Under each motor of a quadcopter this part holds the landing leg and closes the clamp on the arm. Datum: motor axis and arm axis, x outward, z down.

- Leg: 8 +0/-0.02 mm, on the motor axis, top end at z = -2, chamfered 0.9 mm outside. Its foot, at z = 187, can catch with 50 N sideways.
- Leg's clip: 1.5 mm wire; its cross bar hangs at x = 14.5, z = 9, between side wires 9 mm apart.
- Arm: 18 mm tube ending at x = -35, slotted 5 x 12 mm below at x = -45. The motor's wires come out of its end and rise to the motor.
- Upper half: face at z = 0, 5 mm spigots 1 mm high at (0, ±13) for 2.9 mm screws from below; M3 screws come down at (-42, ±12.3) and (-52, ±12.3).
- Motor screws: heads up to 7 mm, diagonal, circles of 19 to 30 mm, driven from below. They bear on a plate with its underside at z = -8.6 and an 8.5 mm centre hole.

8,000 a year; outdoors.

The leg's side load rules. I mould the part in PA6-GF30, with a socket that runs from z = 17.5 up to the leg's end, 19.5 mm deep. The 50 N push then presses its bore with about 21 MPa at most, as the lead-ins take a little of that depth.

Moulding draft would let the leg rock, so the bore is cored undersize and reamed to 7.97 mm for a light press. The socket narrows upward into a neck of 8.4 mm that stands in the plate's hole, which gives it a second support. Gussets brace it above and below the 2.4 mm floor.

Four diagonal slots between the gussets, 7.4 mm wide, let water out and motor screws in; 7 mm heads pass straight only on circles from 21 mm up. A hook under the outer end holds the clip's bar.

Inboard, the split face steps back by 0.5 mm so that the screws squeeze the tube, and a key fills its slot. Six-sided pockets hold the nuts. Recesses fit over the spigots, and deep wells take the two screws from below.

The part in CadQuery (millimetres):

```python
"""Mount base. Upside down: z points to the floor."""

import math
import cadquery as cq

SHEET = 2
M3_CLEAR = 3.4
NUT_AF = 5.7  # traps for M3 lock nuts; a cap head turns freely in them
TUBE_D = 18
TUBE_TIP = -35
KEYWAY_L, KEYWAY_W, KEYWAY_INSET = 12, 5, 10  # the arm tube's slots; they keep the motor from turning about the arm
KEY_TIGHT, KEY_END_PLAY, KEY_H, KEY_LEAD = 0.04, 0.2, 1.9, 0.3  # a key in every clamp half fills its keyway from flank to flank
DRAFT, PIN_DRAFT, SHUT_DRAFT = 1, 0.5, 3
WALL, RIB = 2.4, 2
COLLAR_R = TUBE_D / 2 + WALL
CLAMP_GAP = 0.5
BORE_LEAD, BORE_LEAD_H = 0.3, 2.5  # the bore opens toward the split, so that it can't nip the tube
MOUNT_HALF, MOUNT_END = 18.5, 19.5
MOUNT_CHAMFER, MOUNT_CORNER_R, MOUNT_EDGE_R = 5, 4, 1.5
SEAT_H, TRAY_H = 13, 7
BLEND_X, BLEND_L, NECK_END = -22, 17, -59
BLEND_END_HALF, BLEND_END_R = 10, 9  # the shoulders run out inside the collar
BORE_END, CONE_TIP_R = -32, 2  # the collar closes in a cone behind the tube
EAR_X, EAR_L, EAR_HALF, EAR_R = -47, 21, 17, 1.5
LOWER_EAR = 6.5
PINCH_PITCH, PINCH_Y = 10, 12.3
PINCH_SCREWS = [(EAR_X + i * PINCH_PITCH / 2, y) for i in (1, -1) for y in (PINCH_Y, -PINCH_Y)]
NUT_SEAT = 3.6
HEEL_Y, HEEL_W, HEEL_GAP = 16, 1.5, 0.2  # as the screws draw up, the ears come to lean on a heel at their outer edge, and bend no further
RELIEF_X, RELIEF_RAMP = -26, 2.5  # where the collar's closing gap runs out
BASE_SCREW_Y = 13
BASE_SCREWS = [(0, BASE_SCREW_Y), (0, -BASE_SCREW_Y)]
SPIGOT_D, SPIGOT_H, SPIGOT_PLAY, SPIGOT_TAPER = 5, 1, 0.1, 5
WELL_D, WELL_FLOOR, WELL_PAD = 6.2, 3, 9.6
ACCESS_W, ACCESS_CIRCLES = 7.4, (21, 30)  # drains, and the way of screws and driver to the motor with the base in place
MOTOR_PLATE_Z = SEAT_H - WALL - SHEET
SOCKET_BORE, BORE_STOCK, SOCKET_LEAD = 7.97, 0.08, 0.5  # reamed for a light press; a drift from above, through the neck's bore, drives a broken leg out
SOCKET_D, SOCKET_MOUTH, SOCKET_FLOOR, REAM_SHORT = 13.2, -17.5, 2, 0.6
GUSSET_REACH, GUSSET_LAND, SPINE_H = 10.5, 1.5, 3
STEADY_NECK, STEADY_D, STEADY_H, STEADY_BORE = 9.8, 8.4, 1.8, 5  # the socket rises into the motor plate, which takes the leg's side loads
WIRE_D = 1.5
CLIP_L = 37
CLIP_LEAN = 23
CLIP_X, CLIP_Z = CLIP_L * math.sin(math.radians(CLIP_LEAN)), -9
HOOK_L, HOOK_W, HOOK_END, HOOK_PLAY = 7, 6, 12, 0.2  # the clip's bar lies in a hook under the base
FLIP = cq.Location((0, 0, 0), (1, 0, 0), 180)


def tan(degrees):
    return math.tan(math.radians(degrees))


def at_height(z):
    return cq.Location((0, 0, z))


def symmetric(half):
    """A whole outline from its +x half."""
    return half + [(-x, y) for x, y in reversed(half)]


def hexagon(across_flats):
    """The corners of a hexagon, the first on +x."""
    radius = across_flats / 2 / math.cos(math.pi / 6)
    return [(radius * math.cos(i * math.pi / 3), radius * math.sin(i * math.pi / 3)) for i in range(6)]


def post(foot_d, height, draft=DRAFT):
    """A round boss or core pin that stands on z = 0 and narrows upward."""
    return cq.Solid.makeCone(foot_d / 2, foot_d / 2 - height * tan(draft), height)


def at_each(places, solid):
    """Copies of a solid, one at each place."""
    return cq.Workplane().pushPoints(places).eachpoint(lambda loc: solid.moved(loc))


def motor_slots(circles, width):
    """Four diagonal slots, from one bolt circle to another."""
    return (
        cq.Workplane()
        .polarArray(sum(circles) / 4, 45, 360, 4)
        .slot2D((circles[1] - circles[0]) / 2 + width, width)
    )


def tube_seat(start, end, split_z, key_x):
    """The room of the tube in half a clamp, eased at the split, with a key left hanging from its crown."""
    radius = TUBE_D / 2
    key = (
        cq.Workplane(origin=(key_x, 0, radius - KEY_H))
        .slot2D(KEYWAY_L - KEY_END_PLAY, KEYWAY_W + KEY_TIGHT)
        .extrude(2 * KEY_H)
        .faces("<Z").edges().chamfer(KEY_LEAD)
    )
    lead = (
        cq.Workplane("YZ", origin=(start, 0, 0))
        .polyline(symmetric([(radius + BORE_LEAD, split_z), (radius - 2 * BORE_LEAD, split_z + BORE_LEAD_H)]))
        .close()
        .extrude(end - start)
    )
    return cq.Workplane("YZ", origin=(start, 0, 0)).circle(radius).extrude(end - start).union(lead).cut(key)


def nut_traps(places, seat_z):
    """Six-sided pockets, from their seats upward."""
    trap = (
        cq.Workplane(origin=(0, 0, seat_z))
        .polyline(hexagon(NUT_AF))
        .close()
        .workplane(offset=COLLAR_R)
        .polyline(hexagon(NUT_AF + 2 * COLLAR_R * tan(PIN_DRAFT)))
        .close()
        .loft(ruled=True)
    )
    return at_each(places, trap.val())


def mount_section(x, half, height, radius):
    section = cq.Sketch().trapezoid(2 * half, height, 90 - DRAFT).vertices(">Y").fillet(radius)
    return section.moved(cq.Location((0, height / 2, x)))


def mount_head(height, inset=0):
    """Half of the mount's head, whose shoulders curve in to the collar; with inset, the room inside it."""
    half, end, edge = MOUNT_HALF - inset, MOUNT_END - inset, MOUNT_EDGE_R - inset / 4
    corner = MOUNT_CHAMFER - inset * (2 - math.sqrt(2))
    first, last = (half, height, edge), (BLEND_END_HALF - inset, BLEND_END_HALF - inset, BLEND_END_R - inset)
    plan = (
        cq.Sketch()
        .polygon([
            (NECK_END, -half), (end - corner, -half), (end, corner - half), (end, half - corner),
            (end - corner, half), (NECK_END, half), (NECK_END, -half),
        ])
        .vertices("not <X")
        .fillet(MOUNT_CORNER_R - inset / 2)
    )
    front = cq.Workplane("YZ", origin=(BLEND_X, 0, 0)).rect(4 * MOUNT_HALF, 4 * MOUNT_HALF).extrude(MOUNT_END - NECK_END)
    head = (
        cq.Workplane()
        .placeSketch(plan)
        .extrude(height, taper=DRAFT)
        .faces(">Z").edges().fillet(edge)
        .intersect(front)
    )
    sections = []
    for t in (0, 0.25, 0.5, 0.75, 1):
        ease = t * t * (2 - t)
        sections.append(mount_section(BLEND_X - t * (BLEND_L - inset / 2), *(a + (b - a) * ease for a, b in zip(first, last))))
    return head.union(cq.Workplane("YZ").placeSketch(*sections).loft())


def mount_body(height, ear):
    """Head, collar and ears of either half of the mount."""
    collar_end = BORE_END + (COLLAR_R - TUBE_D / 2) / 2
    top = 2 * COLLAR_R
    half_space = (
        cq.Workplane("XZ")
        .polyline([(NECK_END, 0), (MOUNT_END, 0), (MOUNT_END, top), (NECK_END + top * tan(SHUT_DRAFT), top)])
        .close()
        .extrude(top, both=True)
    )
    collar = (
        cq.Workplane()
        .polyline([
            (NECK_END, 0), (NECK_END, COLLAR_R), (collar_end, COLLAR_R),
            (collar_end + COLLAR_R, CONE_TIP_R), (collar_end + COLLAR_R, 0),
        ])
        .close()
        .revolve(360, (0, 0, 0), (1, 0, 0))
        .intersect(half_space)
    )
    ears = (
        cq.Workplane(origin=(EAR_X, 0, 0))
        .placeSketch(cq.Sketch().rect(EAR_L, 2 * EAR_HALF).vertices().fillet(EAR_R))
        .extrude(ear, taper=DRAFT)
    )
    return collar.union(mount_head(height)).union(ears)


def mount_room(height, split_z):
    """The hollow of either half: the tube's seat, which opens into the head."""
    radius = TUBE_D / 2
    cone = (
        cq.Workplane()
        .polyline([(BORE_END, 0), (BORE_END, radius), (BORE_END + radius, CONE_TIP_R), (BORE_END + radius, 0)])
        .close()
        .revolve(360, (0, 0, 0), (1, 0, 0))
    )
    seat = tube_seat(NECK_END, BORE_END, split_z, TUBE_TIP - KEYWAY_INSET)
    return seat.union(cone).union(mount_head(height, WALL))


def clamp_relief(width):
    """The step in the base's split face that leaves the collar its closing gap."""
    return (
        cq.Workplane("XZ")
        .polyline([(2 * NECK_END, 0), (RELIEF_X + RELIEF_RAMP, 0), (RELIEF_X, CLAMP_GAP), (2 * NECK_END, CLAMP_GAP)])
        .close()
        .extrude(width / 2, both=True)
    )


def leg_bore(reamed):
    """The socket's bore with its lead-in, in the base's coordinates: as cored with draft, or as reamed."""
    radius, mouth = SOCKET_BORE / 2, -SOCKET_MOUTH
    top = radius - BORE_STOCK
    foot = top - (mouth + SOCKET_FLOOR) * tan(PIN_DRAFT)
    bore = (
        cq.Workplane("XZ")
        .polyline([
            (0, -SOCKET_FLOOR), (foot, -SOCKET_FLOOR), (top, mouth - SOCKET_LEAD + top - radius),
            (radius + SOCKET_LEAD, mouth), (0, mouth),
        ])
        .close()
        .revolve(360, (0, 0, 0), (0, 1, 0))
    )
    if reamed:
        bore = bore.union(
            cq.Workplane(origin=(0, 0, REAM_SHORT - SOCKET_FLOOR)).circle(radius).extrude(mouth + SOCKET_FLOOR)
        )
    return bore


def screw_wells():
    return at_each(BASE_SCREWS, post(WELL_D, -SOCKET_MOUTH, -DRAFT).moved(at_height(WELL_FLOOR)))


def hook_lug():
    """The block from which the clip's hook is formed; it starts inside the tray."""
    return (
        cq.Workplane(origin=(MOUNT_END - WALL - HOOK_PLAY - HOOK_L / 2, 0, TRAY_H / 2))
        .rect(HOOK_L, HOOK_W)
        .extrude(HOOK_END - TRAY_H / 2, taper=SHUT_DRAFT)
    )


def hook_throat():
    """The bar's saddle and its way in over the toe, formed through a window in the floor."""
    radius, stem = (WIRE_D + HOOK_PLAY) / 2, CLIP_X - (WIRE_D + HOOK_PLAY) / 2
    saddle = -CLIP_Z - HOOK_PLAY / 2
    return (
        cq.Workplane("XZ")
        .moveTo(stem - saddle * tan(DRAFT), 0)
        .lineTo(stem, saddle)
        .threePointArc((CLIP_X, saddle + radius), (CLIP_X + radius, saddle))
        .lineTo(MOUNT_END, saddle)
        .lineTo(MOUNT_END, 0)
        .close()
        .extrude(HOOK_W, both=True)
        .intersect(hook_lug())
    )


def gussets(height, end_d):
    """Four gussets that stand on z = 0, between the ways to the motor screws, and run out inside a socket of end_d."""
    return (
        cq.Workplane()
        .rect(2 * SOCKET_D, WALL)
        .extrude(height, taper=DRAFT)
        .union(cq.Workplane().rect(WALL, 2 * SOCKET_D).extrude(height, taper=DRAFT))
        .intersect(cq.Workplane(obj=cq.Solid.makeCone(GUSSET_REACH, end_d / 2 - SOCKET_LEAD, height)))
    )


def mount_base_skin():
    mouth = -SOCKET_MOUTH
    # a spine from the socket to the collar
    spine = (
        cq.Workplane(origin=(BORE_END / 2, 0, TRAY_H))
        .rect(-BORE_END, RIB)
        .extrude(SPINE_H, taper=DRAFT)
    )
    return (
        mount_body(TRAY_H, LOWER_EAR)
        .union(post(SOCKET_D, mouth - TRAY_H, PIN_DRAFT).moved(at_height(TRAY_H)))
        .union(gussets(mouth - GUSSET_LAND - TRAY_H, SOCKET_D).translate((0, 0, TRAY_H)))
        .union(spine)
        .union(hook_lug())
        .cut(nut_traps(PINCH_SCREWS, NUT_SEAT))
        .cut(screw_wells())
    )


reamed = True

floor = TRAY_H - WALL
base = mount_base_skin().cut(mount_room(floor, CLAMP_GAP)).cut(clamp_relief(2 * MOUNT_END))

# Heels of the ears
base = base.union(
    cq.Workplane(origin=(0, 0, HEEL_GAP))
    .pushPoints([(EAR_X, HEEL_Y), (EAR_X, -HEEL_Y)])
    .rect(EAR_L - 2 * EAR_R, HEEL_W)
    .extrude(CLAMP_GAP)
)

# Pads over the screw wells, and gussets inside the tray
base = (
    base
    .union(at_each(BASE_SCREWS, post(WELL_PAD, floor + WALL / 2, -DRAFT)))
    .union(
        gussets(floor + MOTOR_PLATE_Z, STEADY_NECK)
        .rotate((0, 0, 0), (1, 0, 0), 180)
        .translate((0, 0, floor))
    )
    .cut(screw_wells())
    .cut(at_each(BASE_SCREWS, post(SPIGOT_D + SPIGOT_PLAY, SPIGOT_H + 2 * SPIGOT_PLAY, SPIGOT_TAPER)))
    .cut(at_each(BASE_SCREWS, post(M3_CLEAR, WELL_FLOOR)))
)

# The leg's socket narrows between the motor screws' heads, and ends in the motor plate
socket = cq.Solid.makeCone(SOCKET_D / 2, STEADY_NECK / 2, floor + MOTOR_PLATE_Z)
steady = (
    cq.Workplane(origin=(0, 0, -MOTOR_PLATE_Z - STEADY_H))
    .circle(STEADY_D / 2)
    .extrude(STEADY_H)
    .faces("<Z").edges().chamfer(KEY_LEAD)
)
base = (
    base
    .union(socket.moved(at_height(floor) * FLIP))
    .union(steady)
    .cut(post(STEADY_BORE, SEAT_H, -PIN_DRAFT).moved(at_height(-SOCKET_FLOOR) * FLIP))
    .cut(leg_bore(reamed))
)

# Ways to the motor screws, the clip's hook, and holes for the pinch screws
base = (
    base
    .cut(motor_slots(ACCESS_CIRCLES, ACCESS_W + 2 * TRAY_H * tan(PIN_DRAFT)).extrude(TRAY_H, taper=PIN_DRAFT))
    .cut(hook_throat())
    .cut(at_each(PINCH_SCREWS, post(M3_CLEAR, NUT_SEAT, PIN_DRAFT)))
)

result = base
```
